- Guides two gripper fingers in a straight line across a servo's front.
- Datum: servo's front face z = 0, output axis x = y = 0, fingers slide along x.
- Fingers: runners 36.2 mm wide and 2.3 high, with a 32 mm neck above. Each is 17.5 long, and they work between 2 and 35.5 mm from the axis.
- A crank reaching 13.5 mm out turns on the 20 mm horn, its underside at z 4.1. The runners pass on both sides of it.
- Servo: 24.7 wide, tail at y -35.1, a cover 14 wide and 1.5 high from y -10.5 to -34, M2 holes at ±10.25, -29 and -8.3.
- Behind the tail stands a wall, outer face y -38.4, with an M3 thread at z -9.5.
- Each finger tilts outward with up to 0.68 N m in use, at the servo's stored torque limit of 0.3 N m, and 6.6 N m if the servo stalls at 2.9 N m; both with the pads wide open.
- Dust, no oil. Ten a year.

Dust without oil calls for nylon with generous play. Printed in PA12 powder, the undercut ledges come free.

The rail is a channel 71 x 46.8 x 10 mm, just long enough for the opened fingers. Its 3 mm floor ends 1.1 mm under the crank. Side walls of 5 mm carry ledges 4.2 mm thick, which overlap the runners by 1.8 mm a side and hold them down when the fingers tilt. Play is 0.3 mm at each side and 0.5 mm in height.

With the pads wide open, a runner 17.5 mm long lifts each ledge with 19 N in use, and with 190 N if the servo stalls. If 5 mm of the ledge bears this, 1.2 mm from the wall, it sees 1.6 MPa in use and 16 in a stall, against 48 for PA12. A ledge of 2.2 mm would see 56 MPa in a stall and break. The same 5 mm of wall, bent and pulled, sees 41 MPa; a wall of 2.6 mm would see 99. Across the horn's hole the whole rail bends with 6.6 N m, which makes about 30 MPa. So the rail outlasts a stall.

The fingers may not. Their runners, of PA12 too and 2.3 mm high, see 52 MPa in the same stall. So the torque limit of 0.3 N m must still be stored in the servo before the gripper first runs. Runners 3.3 mm high would see 25 MPa, but the brief sets 2.3. Nor would they be enough alone: the walls of the fingers' necks bend under the same 190 N, and the brief doesn't give their thickness. The lead engineer has to choose between relying on the limit and stronger fingers, with higher runners, for which the rail would grow 1 mm higher, and necks shown to bear a stall. Until then the limit stays.

A 21.5 mm hole clears the horn, and a relief 1.8 mm deep clears the servo's cover, so the floor rests on the case itself.

Only the two M2 holes near the tail lie clear of the crank. A 5 mm tongue reaches back over them. Its end turns down as a 2 mm apron, which an M3 screw ties to the wall behind the tail. That keeps the rail from peeling off.

CAD program (FreeCAD, mm):

```python
"""Rail. A channel with two ledges, under which the fingers slide; its tongue is screwed to the servo, its apron to the wall behind the tail.
The origin lies on the output axis in the middle of the servo's thickness: the brief's z = 0 is z = 14.5 here."""

import FreeCAD as App
import Part
from FreeCAD import Vector

SIDES = (-1, 1)
M2_CLEAR = 2.4
M3_CLEAR = 3.4
SERVO_T = 29
SERVO_TAIL = 35.1
SERVO_FACE = SERVO_T / 2
SERVO_HOLE_X = 10.25
SERVO_HOLES = [(side * SERVO_HOLE_X, -29) for side in SIDES]  # the tail's pair on the horn's side
RIDGE_W = 14
RIDGE_H = 1.5
RIDGE_END = -34
RIDGE_PLAY = 0.3
HORN_D = 20
FOOT_W = 26
UPSTAND_T = 3
APRON_T = 2
APRON_DROP = 15
APRON_SCREW_Z = 5
TONGUE_T = 5
RAIL_L, RAIL_W, RAIL_H, RAIL_FLOOR, RAIL_WALL, RAIL_LEDGE = 71, 46.8, 10, 3, 5, 4.2  # walls and ledges outlast a stalled servo
SLIDE_PLAY = 0.3
FINGER_W = 32
SLIDE_Z = SERVO_FACE + RAIL_FLOOR
UPSTAND_Y = -SERVO_TAIL - SLIDE_PLAY - UPSTAND_T  # outer face of the wall behind the tail


def ridge_room():
    """The room that clears the raised cover on a servo's face."""
    width = RIDGE_W + 2 * RIDGE_PLAY
    room = Part.makeBox(width, SERVO_TAIL, RIDGE_H + SLIDE_PLAY, Vector(-width / 2, RIDGE_END - RIDGE_PLAY, SERVO_FACE))
    return room.makeFillet(2, [e for e in room.Edges if e.BoundBox.ZLength > 1])


def channel_box(width, height, z):
    """A box as long as the rail, centred on its middle, that stands on z."""
    return Part.makeBox(RAIL_L, width, height, Vector(-RAIL_L / 2, -width / 2, z))


rail = channel_box(RAIL_W, RAIL_H, SERVO_FACE)
rail = rail.cut(channel_box(RAIL_W - 2 * RAIL_WALL, RAIL_H - RAIL_FLOOR - RAIL_LEDGE, SLIDE_Z))
rail = rail.cut(channel_box(FINGER_W + 2 * SLIDE_PLAY, RAIL_H, SLIDE_Z))

front, top = UPSTAND_Y - APRON_T, SERVO_FACE + TONGUE_T
outline = [
    (-RAIL_W / 2, SERVO_FACE),
    (-RAIL_W / 2, top),
    (front, top),
    (front, SERVO_FACE - APRON_DROP),
    (UPSTAND_Y, SERVO_FACE - APRON_DROP),
    (UPSTAND_Y, SERVO_FACE),
]
points = [Vector(-FOOT_W / 2, y, z) for y, z in outline]
tongue = Part.Face(Part.makePolygon(points + points[:1])).extrude(Vector(FOOT_W, 0, 0))
corner = Vector(0, front, top)
tongue = tongue.makeFillet(TONGUE_T - 1, [e for e in tongue.Edges if e.CenterOfMass.distanceToPoint(corner) < 0.01])
rail = rail.fuse(tongue).removeSplitter()

rail = rail.cut(ridge_room())
rail = rail.cut(Part.makeCylinder(HORN_D / 2 + 0.75, RAIL_H, Vector(0, 0, SERVO_FACE)))
for x, y in SERVO_HOLES:
    rail = rail.cut(Part.makeCylinder(M2_CLEAR / 2, RAIL_H, Vector(x, y, SERVO_FACE)))
rail = rail.cut(Part.makeCylinder(M3_CLEAR / 2, APRON_T, Vector(0, UPSTAND_Y, APRON_SCREW_Z), Vector(0, -1, 0)))

result = rail.removeSplitter()
Part.show(result)
```
